Please close the ends of a vacuum gripper's bar. There are two ends to a gripper, so 3,000 pieces a year.

The bar is an aluminium extrusion, 120 mm wide and 50 mm high, sawn square. Its section is hollow but has solid corners: 14 mm wide, 15 mm high on the pot side and 20 mm on the other. A 2 mm rubber sheet, cut to the bar's outline, goes between bar and cap. It seals best when squeezed by a fifth, and must not be crushed further however hard the screws are turned. The bar is held at up to 0.6 bar below the room's pressure. A foam pad on the pot side runs 14 mm past the bar's end, so the cap must not stand proud of the bar there. Expect knocks against pallets and conveyors.

The rubber must be squeezed from 2 to 1.6 mm and no further, and that decides the inner face. Round each screw a steel sleeve, moulded into the cap, stands 1.6 mm proud, passes through a hole in the sheet and stops on the aluminium. It is 8.5 mm outside, with a 5.5 mm bore, and 15.6 mm long, so that it reaches from the screw's head to the aluminium. Tightening harder then loads the sleeve and not the rubber. A collar of the cap's own plastic would give: with its draft it would have 28 mm² at its end, and at 50 MPa PC-ABS yields there under 1.4 kN. An M5 pulls that hard at about 1.4 N m, and four times as hard at its usual 5.5 N m. The sleeve's end has 33 mm² and then presses on the bar with 167 MPa, where an extrusion of 6063-T6 yields at about 210. The screw's head is no wider than the sleeve, so the cap hangs on the sleeve's knurl, which is crossed to hold lengthwise too. The model below draws sleeves and cap as one solid.

Four M5 screws go into the bar's solid corners, 53 mm either side of the middle and 8 mm from top and bottom. Each runs in a 12 mm boss inside the cap.

The outline is the bar's own, 120 x 50 mm, but for its 3 mm corners, and 1° of draft makes it shrink outward, so it never stands proud under the foam. The cap is 14 mm deep, about as far as the foam reaches. It is hollow with a 3.5 mm wall, which moulds evenly and takes knocks in PC-ABS. At 3,000 a year the tool pays.

CAD program (build123d, mm):

```python
"""End cap."""

import math
from functools import cache
from build123d import *

CLEAR = {3: 3.4, 4: 4.5, 5: 5.5, 6: 6.6, 8: 9, 10: 11, 12: 13.5, 16: 17.5, 20: 22}
SQUEEZE = 0.2  # of O-rings and gaskets
BAR_WIDTH = 120
BAR_HEIGHT = 50
END_CAP, END_CAP_WALL, END_GASKET, END_SLEEVE, END_SCREWS = 14, 3.5, 2, 8.5, [(y, z) for y in (-53, 53) for z in (8, 42)]
CUT = Mode.SUBTRACT


def along_z(x=0, y=0):
    return Plane((x, y, 0))


def rectangle(x0, x1, y0, y1, r=0):
    return [(x0, y0, r), (x1, y0, r), (x1, y1, r), (x0, y1, r)]


def sketch(points):
    """A closed outline of lines and arcs."""
    spots, turns, edges = [Vector(p[0], p[1]) for p in points], [], []
    for k, point in enumerate(points):
        here, size = spots[k], point[2] if len(point) > 2 else 0
        back, on = (spots[k - 1] - here).normalized(), (spots[(k + 1) % len(spots)] - here).normalized()
        half = math.radians(back.get_angle(on)) / 2
        run = size / math.tan(half) if size > 0 else -size
        crown = here + (back + on).normalized() * (size / math.sin(half) - size) if size > 0 else None
        turns.append((here + back * run, crown, here + on * run))
    for k, (start, crown, end) in enumerate(turns):
        if (end - start).length > 1e-6:
            edges.append(Edge.make_line(start, end) if crown is None else Edge.make_three_point_arc(start, crown, end))
        following = turns[(k + 1) % len(turns)][0]
        if (following - end).length > 1e-6:
            edges.append(Edge.make_line(end, following))
    face = Face(Wire(edges))
    return face if face.normal_at().Z > 0 else -face


def half_section(plane, rows):
    return Plane(plane.origin, x_dir=plane.x_dir, z_dir=-plane.y_dir) * sketch([(r[0] / 2, *r[1:]) for r in rows])


def turned(plane, rows, mode=Mode.ADD):
    """Revolves rows of (diameter, height) about the plane's normal."""
    revolve(half_section(plane, rows), Axis(plane.origin, plane.z_dir), mode=mode)


def slab(plane, points, z0, z1, draft=0, edge=0, mode=Mode.ADD):
    """Extrudes an outline from z0 to z1, with draft, and a radius round its far face."""
    face = plane.offset(z0) * (points if isinstance(points, Face) else sketch(points))
    way = plane.z_dir * math.copysign(1, z1 - z0)
    face = face if face.normal_at().dot(way) > 0 else -face
    solid = extrude(face, abs(z1 - z0), dir=way, taper=draft, mode=Mode.PRIVATE).solid()
    if edge:
        solid = solid.fillet(edge, solid.faces().sort_by(Axis((0, 0, 0), way))[-1].edges())
    add(solid, mode=mode)


def squeezed(thickness):
    return thickness * (1 - SQUEEZE)


Z = Plane.XY


def end_cap_outline(inset):
    return rectangle(inset - BAR_WIDTH / 2, BAR_WIDTH / 2 - inset, inset, BAR_HEIGHT - inset, max(3 - inset, 1.5))


@cache
def make_end_cap():
    gap = squeezed(END_GASKET)
    with BuildPart() as cap:
        slab(Z, end_cap_outline(0), 0, END_CAP, draft=1, edge=2)
        slab(Z, end_cap_outline(END_CAP_WALL), 0, END_CAP - END_CAP_WALL, draft=1, mode=CUT)
        for at in END_SCREWS:
            turned(along_z(*at), [(0, 0), (12, 0), (12.4, END_CAP - END_CAP_WALL), (0, END_CAP - END_CAP_WALL)])
            turned(along_z(*at), [(0, -gap), (END_SLEEVE, -gap), (END_SLEEVE, END_CAP), (0, END_CAP)])  # knurled steel sleeve, moulded in; stops on the bar, and so sets the gasket's squeeze
            turned(along_z(*at), [(0, -gap), (CLEAR[5], -gap), (CLEAR[5], END_CAP), (0, END_CAP)], CUT)  # the sleeve's bore
    return cap.part


result = make_end_cap()
```
